Each wheel of a small classroom robot sits directly on a servo's output, and this part holds that servo down on the chassis. Take z = 0 at the servo's seat, y outward from the robot's centre line, x = 0 at the servo's middle.

- Servo case: 23.2 mm in x, 12 mm high, from y = 9.5 to 32. Its ears are 32 mm long over all, 1.6 mm thick, at y = 26, from z = 2 to 10.
- Chassis: two 8 mm bosses with M3 threads at x = ±17.6, y = 20.4, tops at z = 0.
- Chassis forks leave free y = 12.4 to 29.6.
- The servo must not rattle.
- Worst load: a child leans on the robot and the floor pushes the wheel up with 84 N at y = 64.5, 5.6 mm to one side of the servo's middle in x.
- 8,000 a year, fitted from above with a hand tool.

A strap over the servo does it: an ABS arch, injection moulded, with the tunnel's core entering from below.

To stop rattle the tunnel is 11.85 mm high, 0.15 mm less than the servo, so the two M3 screws clamp the case on its seat. Sideways it has 0.3 mm of play at the roof and widens downward, with a lead-in at the mouth. Pockets 1.8 mm wide take the ears and stop the servo sliding along y; thickened buttresses close them.

The wheel lifts the servo against the roof's outer edge. About the inner fork at y = 11.7 that is 84 x 52.8/16.9 = 262 N, so the roof is 3.2 mm thick with three ribs, over 2.3 mm walls. The saddle then pries on its 8 mm wide feet, which would put about 400 N on each screw if the wheel stood at the servo's middle. It stands 5.6 mm to one side, which shifts 84 x 5.6/35.2 = 13 N of lift to the nearer foot. That foot's screw takes (131 + 13) x 12.2/4 = 440 N, the other 360 N. The threads' pull-out must be tested at 440 N.

The open ends lean 3 degrees, where the mould's halves shut on each other.

The part in CadQuery (millimetres):

```python
"""Saddle. Its feet are at z = 0; y as on the robot's left."""

import math
import cadquery as cq

SERVO_L = 23.2
SERVO_T = 12
EAR_L, EAR_Y, EAR_T = 32, 26, 1.6
SADDLE_BACK, SADDLE_FRONT, SADDLE_WALL, SADDLE_ROOF = 13, 29, 2.3, 3.2
FOOT_X, FOOT_Y, FOOT_W, FOOT_T = 17.6, 20.4, 8, 2.6
SADDLE_NIP = 0.15                                           # the tunnel is this much lower than the servo, so the screws clamp it on its seat
TUNNEL_H, TUNNEL_PLAY, EAR_PLAY, SADDLE_LEAD = SERVO_T - SADDLE_NIP, 0.3, 0.4, 0.5
DRAFT, SHUT_OFF = 1, 3                                      # a face beside which a mould's halves shut on each other leans more
SLOPE, SHUT_SLOPE = math.tan(math.radians(DRAFT)), math.tan(math.radians(SHUT_OFF))


def rib(length, width, tip, root, draft=DRAFT):
    """A wall, length by width at its tip and growing toward its root."""
    grow = 2 * abs(root - tip) * math.tan(math.radians(draft))
    return (
        cq.Workplane("XY", origin=(0, 0, root))
        .rect(length + grow, width + grow)
        .workplane(offset=tip - root)
        .rect(length, width)
        .loft(ruled=True)
    )


def flare(length, width, mouth, lead):
    """The lead-in of a pocket that is length by width and opens downward at z = mouth."""
    return rib(length, width, mouth + 2 * lead, mouth - lead, math.degrees(math.atan(0.5)))


def saddle_arch():
    """Its two open ends lean in by the shut-off angle."""
    length, width, roof = SERVO_L + TUNNEL_PLAY + 2 * SADDLE_WALL, SADDLE_FRONT - SADDLE_BACK, TUNNEL_H + SADDLE_ROOF
    return (
        cq.Workplane("XY", origin=(0, (SADDLE_BACK + SADDLE_FRONT) / 2, 0))
        .rect(length + 2 * roof * SLOPE, width + 2 * roof * SLOPE)
        .workplane(offset=roof)
        .rect(length, width + 2 * roof * (SLOPE - SHUT_SLOPE))
        .loft(ruled=True)
    )


def saddle_room():
    """The tunnel for the servo and the pockets for its ears, each with a lead-in."""
    tunnel = SERVO_L + TUNNEL_PLAY, SADDLE_FRONT - SADDLE_BACK + 4
    ears = EAR_L + EAR_PLAY, EAR_T + EAR_PLAY / 2
    room = cq.Workplane("XY")
    for y, size, height in (((SADDLE_BACK + SADDLE_FRONT) / 2, tunnel, TUNNEL_H), (EAR_Y, ears, TUNNEL_H - 1.5)):
        room = room.union(rib(*size, height, -SADDLE_LEAD).translate((0, y, 0)))
        room = room.union(flare(*size, 0.3, SADDLE_LEAD).translate((0, y, 0)))
    return room


middle, roof = (SADDLE_BACK + SADDLE_FRONT) / 2, TUNNEL_H + SADDLE_ROOF
feet = (
    cq.Workplane("XY", origin=(0, FOOT_Y, 0))
    .slot2D(2 * FOOT_X + FOOT_W, FOOT_W)
    .extrude(FOOT_T, taper=DRAFT)
)
saddle = saddle_arch().edges(">Z and |Y").fillet(2).union(feet)
for y in (SADDLE_BACK + 2.5, middle, SADDLE_FRONT - 2.5):
    saddle = saddle.union(rib(SERVO_L, 1.6, roof + 1, roof - 0.5, 3).translate((0, y, 0)))

# buttresses close the ears' pockets
saddle = saddle.union(rib(EAR_L + 2 * SADDLE_WALL, EAR_T + 3.1, TUNNEL_H + 0.8, 0).translate((0, EAR_Y, 0)))
saddle = saddle.cut(saddle_room())

holes = (
    cq.Workplane("XY")
    .pushPoints([(FOOT_X, FOOT_Y), (-FOOT_X, FOOT_Y)])
    .circle(1.7)
    .extrude(FOOT_T)
)

result = saddle.cut(holes)
```
